In a syringe pump's aluminium carriage, a half nut presses on one side of an M10 × 1 stainless lead screw with up to 208 N, and the screw, which spans 179 mm between bearings and meshes only 0.6 mm deep, must be backed close to the nut on both sides. The carriage has 13 mm bores on the screw's axis, with at least 5.5 mm of length for each support beside the nut's slot, and the screw turns at up to 91 rpm inside them. Two go into each pump, 800 a year.

Unsupported, the screw would bend by 208 × 179³ / (48 × 193,000 × 281) = 0.46 mm at mid-span, most of the 0.6 mm mesh. A plain bush on each side of the nut stops that.

Each bush takes 104 N. On 10 × 5 mm that is 2 MPa, but the thread crests are only about 0.15 mm wide in each 1 mm of pitch, so they press with about 14 MPa. Tin bronze CuSn12 bears this at 91 rpm, and it is kinder to a stainless thread than aluminium.

The bush is 5 mm long to fit its seat and is turned from bar. Its outside is 13.04 mm for a press fit. The bore is 10.1 mm and closes slightly when pressed in, which leaves about 0.08 mm of play in diameter. The screw turns free of the bushes only while the nut hardly presses on it: at mid-span about 18 N (0.04 / 0.46 × 208) pushes it the 0.04 mm aside, so under load it runs on them.

CAD program (build123d, mm):

```python
"""Steady bush."""

from build123d import *

BUSH_PRESS = 0.04
STEADY_D, STEADY_L, STEADY_BORE = 13, 5, 10.1
CHAMFER = 0.4
UP = (Align.CENTER, Align.CENTER, Align.MIN)


def turned(steps, start=0, chamfers=CHAMFER):
    """A stepped shaft along z, from (diameter, length) pairs."""
    with BuildPart() as shaft:
        for d, length in steps:
            with Locations((0, 0, start)):
                Cylinder(d / 2, length, align=UP)
            start += length
        ends = shaft.edges().filter_by(GeomType.CIRCLE).group_by(Axis.Z)
        chamfer(ends[0] + ends[-1], chamfers)
    return shaft.part


d = STEADY_D
length = STEADY_L
inside = STEADY_BORE

with BuildPart() as bush:
    add(turned([(d + BUSH_PRESS, length)], -length))
    Hole(inside / 2)

result = bush.part
```
